- Job: stiffen the 10 mm floor plate of a coil cart's cradle from below. Three are used, on the centre line and 330 to each side.
- Datum: the plate's front edge and its underside.
- End plates: inner faces at 20 and 2,680.
- Cross beams under the plate: at 525, 815, 1,255, 1,695, 2,135, 2,251, 2,425 and 2,579. They are slotted to let the part through; the shallowest are 200 deep and may lose 90.
- Load: a coil lying along the centre line, 114 N/mm, anywhere between 965 and 2,245.
- Cables of up to 6 mm, three at most together, cross at 78, 200 and 2,633, close under the plate.
- Indoors, dusty. 180 a year.

The coil's line load has to cross gaps of up to 440 mm between beams. The bending moment is about 114 × 440²/10 = 2.2 kN m. The floor plate alone, on a 300 mm strip, would see about 440 MPa and yield.

A strip 70 deep and 10 thick, working with 150 mm of the plate, brings this to about 130 MPa in S355. The slots then take 71 mm of the beams, inside the 90 allowed.

It is one laser-cut flat, 2,660 long, so it runs unbroken from end plate to end plate and through every beam. Three 30 mm holes at mid-depth take the cables in grommets. They lie outside the loaded length. All three strips carry all the holes, so there is one drawing and no left or right.

The part in OpenSCAD (millimetres):

```openscad
// Deck stiffener. The origin is in the middle of its top edge, 1350 behind the floor plate's front edge; x points to the rear, y up.

$fn = 96;

// plate thicknesses
THIN = 10;
THICK = 12;
DECK_L = 2700;
END_INSET = 8;
INNER_FRONT = END_INSET + THICK;
INNER_REAR = DECK_L - INNER_FRONT;
STIFFENER_H = 70;
// cable ways through the stiffeners
WAY_Y = [78, 200, 2633];
WAY_DROP = STIFFENER_H / 2;
WAY_D = 30;

module strip() {
    linear_extrude(THIN, center = true)
        difference() {
            translate([-(INNER_REAR - INNER_FRONT) / 2, -STIFFENER_H])
                square([INNER_REAR - INNER_FRONT, STIFFENER_H]);
            for (y = WAY_Y)
                translate([y - DECK_L / 2, -WAY_DROP])
                    circle(d = WAY_D);
        }
}

strip();
```
